Your piece is the sun gear of a planetary stage, in one with its shaft. It takes 5 N m at peak from an aluminium rotor disc and passes it to three planets, 347 N at each mesh.

From the rear end of the teeth, z = 0: the planets cover z = 0.5 to 10.5, at 14.4 mm from the axis. They have 32 teeth, module 0.6, 20°, profile shift −0.3. Behind, the disc offers an 8 mm bore down to z = −9.9 and a 7 mm hexagon from there to z = −14.9, where an encoder magnet lies. In front, a 7 × 14 × 5 mm ball bearing starts at z = 13.1; its inner ring, 9 mm outside, has to be clamped from the front, since this bearing locates the rotor.

Your piece goes in from the rear with the rotor, through a 15 mm hole and into that bearing. Greased for life; 1,000 a year.

The centre distance leaves 2 × 14.4/0.6 − 32 = 16 teeth. Plain, they would be undercut, so they are shifted +0.3, which also matches the planets. Contact pressure reaches about 1,100 N/mm² at peak, which calls for a hard skin on a tough core: 16MnCr5, hobbed and case-hardened.

The face is 11 mm, half a millimetre beyond the planets at each end. The 8.2 mm collar ahead of the teeth is smaller than their roots, so the hob can run out, and its end is the bearing's shoulder.

The stub is 7.97 mm and bonded in the disc. Its last 4.8 mm is a hexagon, so the drive doesn't hang on the bond alone.

The front journal, 6.99 mm, ends 0.3 mm inside the bearing, so a screw in its M4 thread always clamps the ring. The same thread takes a guide mandrel at assembly. Stub and journal are ground in one holding.

CAD program (FreeCAD, mm):

```python
"""Sun shaft. Names in _Z are levels above the underside of the whole drive; the solid's own z = 0 is the rear end of the teeth, at SUN_Z."""

import math
import FreeCAD as App
import Part
from FreeCAD import Vector

EDGE = 0.2  # broken edge
LEAD_IN = 0.4  # on bores, seats and spigots
RETAINED = 0.03  # play of a seat that is bonded with retaining compound
FLOAT = 0.01
TAKE_UP = 0.3  # under a bearing's clamp, more than the tolerance on its width
THREADS = {2: (0.4, 1.6, 2.2), 2.5: (0.45, 2.05, 2.7), 3: (0.5, 2.5, 3.4), 4: (0.7, 3.3, 4.5)}  # pitch, tap drill, clearance hole
MOUTH = 0.4  # a tapped hole's chamfer, over its diameter
DRILL_POINT = 140  # degrees
FRONT_BEARING = (7, 14, 5, 9, 12)  # 687
FRONT_BEARING_Z = 42.5
MODULE, PRESSURE_ANGLE, SHIFT, BACKLASH = 0.6, 20, 0.3, 0.02  # the backlash is taken off each tooth's thickness
SUN_TEETH = 16
SUN_D = MODULE * (SUN_TEETH + 2 + 2 * SHIFT)
SUN_Z, SUN_W = 29.4, 11
SHAFT_D = FRONT_BEARING[0] - FLOAT
STUB_SEAT_D = 8
STUB_Z = 15
HEX_AF, HEX_L = 7, 4.8  # a hexagon on the stub's end drives
COLLAR_D = 8.2  # under the teeth's roots, so that the hob runs out
SHAFT_END_Z = FRONT_BEARING_Z + FRONT_BEARING[2] - TAKE_UP
SHAFT_SCREW_M = 4
SHAFT_THREAD = 6.2


def polar(radius, angle):
    """The point at that radius and angle."""
    return Vector(radius * math.cos(math.radians(angle)), radius * math.sin(math.radians(angle)), 0)


def ring_of(count):
    return [k * 360 / count for k in range(count)]


def chamfered(corners):
    """(diameter, level) points of a turned outline; a third number chamfers that corner."""
    points = []
    for k, (d, z, *size) in enumerate(corners):
        for other in (corners[k - 1], corners[(k + 1) % len(corners)]) if size else ():
            share = size[0] / math.hypot((other[0] - d) / 2, other[1] - z)
            points.append((d + (other[0] - d) * share, z + (other[1] - z) * share))
        points += [] if size else [(d, z)]
    return points


def half_section(corners, datum=0):
    """The face of a turned piece whose own z = 0 lies at the level datum."""
    points = [Vector(d / 2, 0, z - datum) for d, z in chamfered(corners)]
    return Part.Face(Part.makePolygon(points + points[:1]))


def point_length(d):
    return d / 2 / math.tan(math.radians(DRILL_POINT / 2))


def drilled_depth(m, thread):
    """Depth of the tap drill's full diameter under a blind thread."""
    return thread + 1.6 * THREADS[m][0]


def blind_tap(m, thread):
    """The room of a blind tapped hole, going down from z = 0."""
    core, deep = THREADS[m][1], drilled_depth(m, thread)
    section = half_section([(0, 0), (m + MOUTH, 0), (m, -MOUTH / 2), (m, -thread), (core, -thread), (core, -deep), (0, -deep - point_length(core))])
    return section.revolve(Vector(0, 0, 0), Vector(0, 0, 1), 360)


def flank(teeth, shift, thinning, radii):
    """(radius, half angle) along an involute tooth; under the base circle the flank is radial."""
    pitch, alpha = MODULE * teeth / 2, math.radians(PRESSURE_ANGLE)
    involute = lambda r: math.tan(a := math.acos(min(pitch * math.cos(alpha) / r, 1))) - a
    half = (MODULE * (math.pi / 2 + 2 * shift * math.tan(alpha)) - thinning) / 2 / pitch + involute(pitch)
    return [(r, math.degrees(half - involute(r))) for r in radii]


def toothed(teeth, shift, thinning, root_d, tip_d):
    """The outline of a spur wheel with a tooth on +x; two arcs follow each involute."""
    start = max(root_d, MODULE * teeth * math.cos(math.radians(PRESSURE_ANGLE))) / 2
    side = flank(teeth, shift, thinning, [start + (tip_d / 2 - start) * share for share in (0, 0.12, 0.3, 0.65, 1)])
    foot, step = side[0][1], 360 / teeth
    curves = []
    for a in ring_of(teeth):
        rise = [polar(r, a - half) for r, half in side]
        fall = [polar(r, a + half) for r, half in reversed(side)]
        if start > root_d / 2:
            curves.append(Part.LineSegment(polar(root_d / 2, a - foot), rise[0]))
        curves += [Part.Arc(*rise[:3]), Part.Arc(*rise[2:])]
        curves.append(Part.Arc(rise[-1], polar(tip_d / 2, a), fall[0]))
        curves += [Part.Arc(*fall[:3]), Part.Arc(*fall[2:])]
        if start > root_d / 2:
            curves.append(Part.LineSegment(fall[-1], polar(root_d / 2, a + foot)))
        curves.append(Part.Arc(*[polar(root_d / 2, a + turn) for turn in (foot, step / 2, step - foot)]))
    return Part.Face(Part.Wire([curve.toShape() for curve in curves]))


STUB_D = STUB_SEAT_D - RETAINED

sun = toothed(SUN_TEETH, SHIFT, BACKLASH, SUN_D - 4.5 * MODULE, SUN_D).extrude(Vector(0, 0, SUN_W))
blank = half_section([(0, 0), (SUN_D + 0.1, 0, 1.5 * EDGE), (SUN_D + 0.1, SUN_W, 1.5 * EDGE), (0, SUN_W)])
sun = sun.common(blank.revolve(Vector(0, 0, 0), Vector(0, 0, 1), 360))
shaft = half_section([(0, STUB_Z), (STUB_D, STUB_Z, 2 * LEAD_IN), (STUB_D, SUN_Z), (COLLAR_D, SUN_Z), (COLLAR_D, FRONT_BEARING_Z),
                      (SHAFT_D, FRONT_BEARING_Z), (SHAFT_D, SHAFT_END_Z, LEAD_IN), (0, SHAFT_END_Z)], SUN_Z)
sun = sun.fuse(shaft.revolve(Vector(0, 0, 0), Vector(0, 0, 1), 360)).removeSplitter()
sun = sun.cut(blind_tap(SHAFT_SCREW_M, SHAFT_THREAD).translated(Vector(0, 0, SHAFT_END_Z - SUN_Z)))

stub_end = Vector(0, 0, STUB_Z - SUN_Z)
corners = [stub_end + polar((HEX_AF - RETAINED) / 2 / math.cos(math.radians(30)), a) for a in ring_of(6)]
hexagon = Part.Face(Part.makePolygon(corners + corners[:1])).extrude(Vector(0, 0, HEX_L))
sun = sun.cut(Part.makeCylinder(SUN_D / 2, HEX_L, stub_end).cut(hexagon))

result = sun.removeSplitter()
Part.show(result)
```
